We need the connecting link between a crank and a drone's retracting leg. It turns on two 5 mm hardened pins, 37 mm apart. One pin is in the leg; the other joins two crank arms whose inner faces are 12.6 mm apart, and the link works between them.

When the leg is up, the cranks' shaft, 8 mm across, lies right on the line between the two pins, 17 mm from the leg's pin. The link must not touch it. With the leg down, a hard landing on one side pushes 2,450 N through the link in compression. It moves slowly, a few seconds a stroke, in dust and with grease only. The yearly number is 10,000.

A straight bar would run into the shaft, so the link is bowed. Its centre line is an arc that rises 10.5 mm between the pins. With a width of 11 mm, its inner edge passes the shaft with 0.9 mm to spare.

The bow turns compression into bending, and that sets the section. I use nearly all of the gap: 12 mm thick, with 0.3 mm of play on each side. Bending gives 2,450 x 10.5 / (12 x 11² / 6) = 106 MPa, and direct load adds 19. The curve raises the inner edge to about 150 MPa. 6061-T6 yields near 276, so there is a margin of 1.8.

The outline is flat and the quantity modest, so it is laser-cut from plate without a tool of its own. Both eyes are then reamed to 5.03 mm in one jig, which keeps their distance true.

CAD program (CadQuery, mm):

```python
"""Link. Bowed, to pass round the crank shaft when the leg is up"""

import cadquery as cq

PIVOT_PLAY = 0.03
LINK_L = 37
LINK_T = 12
LINK_W = 11
LINK_BOW = 10.5
LINK_PIN_D = 5

# radius of the bow's centre line, and half the width laid across its ends
bow_r = ((LINK_L / 2) ** 2 + LINK_BOW**2) / (2 * LINK_BOW)
dx = LINK_W / 2 * (LINK_L / 2) / bow_r
dy = LINK_W / 2 * (bow_r - LINK_BOW) / bow_r

result = (
    cq.Workplane("XY")
    .moveTo(-dx, dy)
    .threePointArc((LINK_L / 2, LINK_BOW + LINK_W / 2), (LINK_L + dx, dy))
    .tangentArcPoint((LINK_L - dx, -dy), relative=False)
    .threePointArc((LINK_L / 2, LINK_BOW - LINK_W / 2), (dx, -dy))
    .tangentArcPoint((-dx, dy), relative=False)
    .close()
    .extrude(LINK_T)
    .faces(">Z")
    .workplane(origin=(0, 0, LINK_T))
    .pushPoints([(0, 0), (LINK_L, 0)])
    .hole(LINK_PIN_D + PIVOT_PLAY)
)
```
